Design the vacuum chuck for 150 mm wafers (0.675 mm thick, 28 g) on our spin coater. It turns at up to 10,000 rpm, ramps at 3,140 rad/s², and is changed by hand without tools.

Datum: the spindle's shoulder, z up. Above it stands a nose 11.97 in diameter and 19 long, open at the top for vacuum at 70 kPa below atmosphere. An O-ring sits in the nose at z 12. A 4 mm cross pin, 24 long, lies at z 3. The wafer must rest at z 26.

A fixed ring surrounds the nose, radius 15 to 20, its top at z 17. Nitrogen flows out over it, and resist must not get in. Three lift pins leave a clear circle of 100 mm. Resist covers the wafer's top, and some creeps in under the edge, at worst halfway to the middle; the chuck should stay dry. 30 a year.

Staying dry sets the width: 75 mm, half the wafer, which also passes the lift pins easily. Aluminium 6061-T6 keeps the inertia low. The chuck is turned, hard anodised against wear and solvents, and balanced for 10,000 rpm.

The top is a 6 mm disc with four ring grooves, 3 wide and 0.6 deep, joined by a cross and fed by a 4 mm port. The rings alone give 1,500 mm² x 0.07 MPa = 106 N. With friction of 0.2 at 24 mm mean radius, that holds 0.51 N m; the wafer's ramp needs 0.25 N m.

A 12 mm bore slides over the nose. Its mouth is opened to 13.2 mm past the drive notch, whose edges would otherwise cut the O-ring. The notch, 4.1 wide and 5.5 deep, takes the cross pin. Under the disc a skirt of 22 mm inner radius hangs to z 11, overlapping the fixed ring by 6 mm, so liquid would have to climb to get in.

CAD program (build123d, mm):

```python
"""Chuck 150."""

from build123d import *

ROUTED_R = 3  # inside corners of routed openings
SPARE_CHUCK_D = (75, 50)
CHUCK_H = 26
CHUCK_HUB_R = 13
SKIRT_UP = 11
DISC_T, SKIRT_R, SKIRT_T, CHUCK_PORT, NOTCH_W, NOTCH_DEEP = 6, 22, 2, 4, 4.1, 5.5
RING_W, RING_PITCH, RING_DEEP, CHUCK_LAND = 3, 8, 0.6, 5  # vacuum grooves
NOSE_D = 12
NOSE_L = 19


def pad(w, h, z0, z1, points=((0, 0),), r=0, mode=Mode.ADD):
    with BuildSketch(Plane.XY.offset(z0)) as outline:
        with Locations(*points):
            RectangleRounded(w, h, r) if r else Rectangle(w, h)
    extrude(outline.sketch, z1 - z0, mode=mode)


def pocket(w, h, z0, z1, points=((0, 0),), r=ROUTED_R):
    pad(w, h, z0, z1, points, r, Mode.SUBTRACT)


def turn(*profile, mode=Mode.ADD):
    """Revolves a profile of (r, z) about z."""
    with BuildSketch(Plane.XZ) as section:
        Polygon(*profile, align=None)
    revolve(section.sketch, Axis.Z, mode=mode)


def groove(r0, r1, z0, z1):
    turn((r0, z0), (r1, z0), (r1, z1), (r0, z1), mode=Mode.SUBTRACT)


def vacuum_rings(d):
    return range(int(d / 2) - CHUCK_LAND, RING_PITCH - 1, -RING_PITCH)


d = SPARE_CHUCK_D[0]

r, disc, rings, skirt = d / 2, CHUCK_H - DISC_T, vacuum_rings(d), SKIRT_R + SKIRT_T
mouth = NOSE_D / 2 + 0.6  # the bore is relieved past the notch, whose edges would cut the O-ring
with BuildPart() as p:
    turn(
        (mouth, 0), (CHUCK_HUB_R, 0), (CHUCK_HUB_R, disc), (SKIRT_R, disc), (SKIRT_R, SKIRT_UP), (skirt, SKIRT_UP), (skirt, disc), (r, disc), (r, CHUCK_H),
        (CHUCK_PORT / 2, CHUCK_H), (CHUCK_PORT / 2, NOSE_L + 1), (NOSE_D / 2, NOSE_L + 1), (NOSE_D / 2, NOTCH_DEEP + 2.5), (mouth, NOTCH_DEEP + 0.5),
    )
    for ring in rings:
        groove(ring - RING_W / 2, ring + RING_W / 2, CHUCK_H - RING_DEEP, CHUCK_H)
    with BuildSketch(Plane.XY.offset(CHUCK_H)):
        for angle in (0, 90):
            SlotCenterToCenter(2 * rings[0] - 1, RING_W, rotation=angle)
    extrude(amount=-RING_DEEP, mode=Mode.SUBTRACT)
    pocket(2 * CHUCK_HUB_R + 2, NOTCH_W, 0, NOTCH_DEEP, r=0)

result = p.part
```
